- Trim and last piece of the ball's way out of a dog ball launcher. It bridges the housing's hole and the barrel behind.
- Datum: the barrel's axis, which starts 5 mm in front of the body's centre, 130 mm above the floor, and rises 25° forward.
- Ball: 48 to 50 mm, up to 11.5 m/s; it may graze the bore.
- Barrel: bore 54 mm. Its end is upright, 88.5 mm in front of the body's centre. A flange on the barrel stands above it, out to the same plane.
- Housing: hole of 60.4 mm round the axis in a 2 mm wall of ABS. Outer surface at heights 80/160/240 mm: half width 119/109/96, front 134/116/75.
- The ring stays on the housing, which is lifted straight up off the barrel for service.
- Dogs nose and lick it.
- 50,000 needed yearly.

Lifting the housing straight up decides the inner end. A tube cut square to the sloping barrel would reach back under the barrel's flange at its top and catch there, so the ring ends on an upright plane, 0.7 mm in front of the barrel's end.

Past a 1 mm chamfer at that end, the bore is 53.8 mm, widens to 54.6 mm near the mouth and rounds outward into the face, so the mouth has no sharp edge.

The flange is 76 mm across and follows the body's curved surface with 0.1 mm left for a joint. It covers the edge of the hole all round and stands 1.6 mm proud.

The tube is 58 mm outside at its inner end and 58.8 mm at the flange, loose in a 60.4 mm hole. Two pads at its sides, about 7 mm wide, bring it out to 60 mm and centre it sideways with 0.2 mm of play a side. Up and down nothing centres it, and it can sit up to 0.8 mm off.

The bore is 0.2 mm narrower than the barrel, so a square inner edge would face the ball: 0.1 mm proud when the ring sits true, and up to 0.9 mm when it sits 0.8 mm off. The 1 mm chamfer opens the inner end to 55.8 mm. Even 0.8 mm off, the end's edge then lies 0.1 mm outside the barrel's bore, and the ball meets only a slope.

ABS suits the housing's material if the ring is to be cemented, and moulding forms the curved flange and the tube together.

CAD program (FreeCAD, mm):

```python
"""Outlet ring."""

import FreeCAD as App
import Part
from FreeCAD import Vector
from math import atan2, cos, degrees, hypot, prod, radians, sin

SKIN = [(0, 137, 135, 124, 3.8), (80, 134, 128, 119, 2.5), (160, 116, 111, 109, 2), (240, 75, 86, 96, 2)]
REAR_FULLNESS = 2.2
LAUNCH = 25  # degrees above the floor
THROAT_Y = -5
BARREL_R = 27
FOOT = Vector(0, THROAT_Y, 130)  # the barrel's axis starts here
AIM = Vector(0, -cos(radians(LAUNCH)), sin(radians(LAUNCH)))
BARREL = App.Placement(FOOT, App.Rotation(Vector(1, 0, 0), 90 - LAUNCH))  # x across, y square to the path, z along it
RING_R, RING_PROUD, RING_TUBE_R, OUTLET_R = 38, 1.6, 29, 30.2
RING_END_Y = -89.2
PADS_AT, PAD_WIDE = 104, 7  # pads that centre the ring sideways in the housing's hole


def through(rows, at, column=1):
    """The smooth curve through a table's rows."""
    return sum(r[column] * prod((at - o[0]) / (r[0] - o[0]) for o in rows if o is not r) for r in rows)


def skin_radius(angle, z):
    c, s = cos(radians(angle)), sin(radians(angle))
    long, n = (through(SKIN, z, 1), through(SKIN, z, 4)) if s < 0 else (through(SKIN, z, 2), REAR_FULLNESS)
    return (abs(c / through(SKIN, z, 3)) ** n + abs(s / long) ** n) ** (-1 / n)


def closed_spline(points):
    curve = Part.BSplineCurve()
    curve.interpolate(Points=points, PeriodicFlag=True, Parameters=[float(i) for i in range(len(points) + 1)])
    return Part.Wire([curve.toShape()])


def lofted(*bands):
    """A solid lofted smoothly through each list of rings, and straight from one list to the next; it closes on itself."""
    sections = []
    for a, b in zip(bands, bands[1:] + bands[:1]):
        if len(a) > 2:
            sections.append(a)
        if (a[-1][0] - b[0][0]).Length > 1e-6:
            sections.append([a[-1], b[0]])
    faces = []
    for rings in sections:
        faces += Part.makeLoft([closed_spline(r) for r in rings], False, len(rings) == 2).Faces
    shell = Part.Shell(faces)
    shell.sewShape()
    solid = Part.Solid(shell)
    if solid.Volume < 0:  # inside out
        solid.reverse()
    return solid


def on_skin(x, up):
    """How far along the barrel a line beside its axis leaves the skin."""
    along = 110
    for _ in range(20):
        p = BARREL.multVec(Vector(x, up, along))
        along += 0.8 * (skin_radius(degrees(atan2(p.y, p.x)), p.z) - hypot(p.x, p.y))
    return along


def polar(r, angle):
    return r * cos(radians(angle)), r * sin(radians(angle))


def ring_circle(r, proud=0, y=None):
    """A circle round the barrel, in the barrel's frame: laid on the skin, or on the upright plane at y."""
    points = []
    for a in range(45, 405, 15):
        x, up = polar(r, a)
        along = on_skin(x, up) + proud if y is None else (y - FOOT.y - up * sin(radians(LAUNCH))) / AIM.y
        points.append(Vector(x, up, along))
    return points


def outlet_rings():
    """The outlet ring's circles from the bore's inner end to its edge: over the front, and over the back."""
    lead_in = ring_circle(BARREL_R + 0.9, y=RING_END_Y)  # a 1 mm chamfer, so that no square edge faces the ball
    bore_end, rim = ring_circle(BARREL_R - 0.1, y=RING_END_Y - 1), ring_circle(RING_R, 0.1)
    mouth = [ring_circle(BARREL_R + 0.3, RING_PROUD - 1), ring_circle(BARREL_R + 0.6, RING_PROUD - 0.3), ring_circle(BARREL_R + 1.3, RING_PROUD)]
    face = [ring_circle(r, RING_PROUD) for r in (BARREL_R + 1.3, (BARREL_R + RING_R) / 2, RING_R - 1)]
    edge = [face[-1], ring_circle(RING_R - 0.3, RING_PROUD - 0.4), rim]
    tube_end = [[ring_circle(RING_TUBE_R - 0.5, y=RING_END_Y)], [ring_circle(RING_TUBE_R, y=RING_END_Y - 0.5)]]
    back = [ring_circle(RING_TUBE_R + 0.4, 0.1), ring_circle((RING_TUBE_R + RING_R) / 2, 0.1), rim]
    return [[lead_in], [bore_end], mouth, face, edge], [*tube_end, back]


def outlet_pads():
    root, tip, arc = RING_TUBE_R - 0.6, OUTLET_R - 0.2, degrees(PAD_WIDE / RING_TUBE_R)
    top = on_skin(tip, 0) + 1
    corners = [(root, PADS_AT), (tip - 0.05, PADS_AT + 3), (tip, top), (root, top), (root, PADS_AT)]
    profile = Part.Face(Part.makePolygon([Vector(r, 0, z) for r, z in corners]))
    pad = profile.revolve(Vector(0, 0, 0), Vector(0, 0, 1), arc)
    return [pad.rotated(Vector(0, 0, 0), Vector(0, 0, 1), angle - arc / 2) for angle in (0, 180)]


def make_outlet_ring():
    front, back = outlet_rings()
    bezel = lofted(*front, *[band[::-1] for band in back[::-1]])
    return bezel.multiFuse(outlet_pads())


result = make_outlet_ring()
Part.show(result)
```
